The lower pressing roll of a tablet press, 178 mm across and 30.2 mm wide with its shields, pushes down with 64 kN and needs a carrier that sets its height from one end and can give way at the other. From the roll's 45 mm pin, a 30 mm jack screw with a 20 mm cross pin stands 145 mm to the left, and a spring-held rod 160 mm to the right offers a flat seat, 28 mm wide and 22 mm below the pin's axis, inside a 96 mm column with a window 44 mm wide; the carrier tilts from -2 to 3.1°. A fixed plate lies 42.6 mm above the pin's axis, which can rise 2.6 mm, and a round neck begins 36 mm from the roll's middle plane; 60 a year, in dry dust.

This is a beam on two supports: the jack takes 64 x 160/305 = 33.6 kN and the rod 30.4 kN. The weakest section is at the 45 mm pin bore, where two 14.8 mm cheeks remain. There 33.6 kN x 145 mm / 29,300 mm³ gives 166 MPa, so I mill it from 42CrMo4.

The beam is 94 mm deep at the roll and tapers toward the jack, where the moment falls to zero. Most of that depth lies below the axis, because the plate above leaves less than 2 mm when the roll is highest.

One 30.4 mm slot takes both the roll and the jack screw, and runs out through the left end. Its 10.5 mm corners suit a 20 mm cutter, working half from above and half from below.

At the right a 28 mm nose enters the column's window. Its end is round, with a 22 mm radius, so it bears on the rod's seat along a line at every tilt. The jack's cross pin holds the beam endways, so the nose doesn't roll but slides on the seat, by 22 mm x 0.089 = 2 mm over the full 5.1°. That sliding line contact is why the nose is hardened, and it needs grease.

The part in CadQuery (millimetres):

```python
"""Roll beam."""

import math
import cadquery as cq

DOWEL = 0.02  # the undersize reamer for a dowel that is driven in


def sin(angle):
    return math.sin(math.radians(angle))


def cos(angle):
    return math.cos(math.radians(angle))


def polar(r, angle, centre=(0, 0)):
    return centre[0] + r * cos(angle), centre[1] + r * sin(angle)


PITCH_R = 114.3
ROLL_W = 30
ROLL_PIN_D = 45
BEAM_W = 60
NOSE_X = 115
NOSE_W = 28
NOSE_R = 22
ROLL_SLOT = 100
SLOT_R = 10.5
COLUMN = (160, PITCH_R)
JACK, JACK_PIN_D = (-145, PITCH_R), 20


def round_corner(sketch, before, corner, after, r):
    """Draws a line toward the corner and an arc around it."""
    corner = cq.Vector(*corner)
    back, onward = cq.Vector(*before) - corner, cq.Vector(*after) - corner
    length = r / math.tan(back.getAngle(onward) / 2)
    start = corner + back.normalized() * length
    end = corner + onward.normalized() * length
    return sketch.lineTo(start.x, start.y).tangentArcPoint((end.x, end.y), relative=False)


def roll_slot(left):
    return (
        cq.Workplane("XY", origin=((left + ROLL_SLOT) / 2, 0, 0))
        .box(ROLL_SLOT - left, ROLL_W + 0.4, 120)
        .edges("|Z")
        .fillet(SLOT_R)
    )


def nose_cheeks():
    """What is cut away on each side of the beam's nose, in plan."""
    end = COLUMN[0] + 2 * NOSE_R
    cheek = (
        cq.Workplane("XY", origin=(NOSE_X, NOSE_W / 2, -60))
        .rect(end - NOSE_X, BEAM_W - NOSE_W / 2, centered=False)
        .extrude(120)
        .edges("|Z and <X and <Y")
        .fillet(SLOT_R)
    )
    return [cheek, cheek.mirror("XZ")]


def bore(x, d):
    return cq.Workplane("XZ", origin=(x, BEAM_W, 0)).circle(d / 2).extrude(2 * BEAM_W)


left, right = JACK[0], COLUMN[0]

# the nose: two circles and the tangents between them
root, root_r, tip = (90, 7), 26, (right, 0)
way = math.degrees(math.atan2(tip[1] - root[1], tip[0] - root[0]))
side = math.degrees(math.acos((root_r - NOSE_R) / math.dist(root, tip)))
low, high = way - side, way + side
throat = (NOSE_X, (NOSE_R + (right - NOSE_X) * cos(low)) / sin(low))

corners = [
    (20, 38, 60),
    (-20, 38, 60),
    (left - 22, 20, 16),
    (left - 22, -24, 16),
    (-20, -56, 60),
    (20, -56, 60),
    (NOSE_X, -42, 6),
    (*throat, 10.5),
]
path = [(90, 33), *[c[:2] for c in corners], polar(NOSE_R, low, tip)]

profile = cq.Workplane("XZ", origin=(0, BEAM_W / 2, 0)).moveTo(*path[0])
for before, (x, z, r), after in zip(path, corners, path[2:]):
    profile = round_corner(profile, before, (x, z), after, r)

body = (
    profile.lineTo(*path[-1])
    .threePointArc(polar(NOSE_R, way, tip), polar(NOSE_R, high, tip))
    .lineTo(*polar(root_r, high, root))
    .threePointArc(polar(root_r, (high + 90) / 2, root), path[0])
    .close()
    .extrude(BEAM_W)
)

for tool in (*nose_cheeks(), roll_slot(left - 50)):
    body = body.cut(tool)

result = body.cut(bore(0, ROLL_PIN_D)).cut(bore(left, JACK_PIN_D - DOWEL))
```
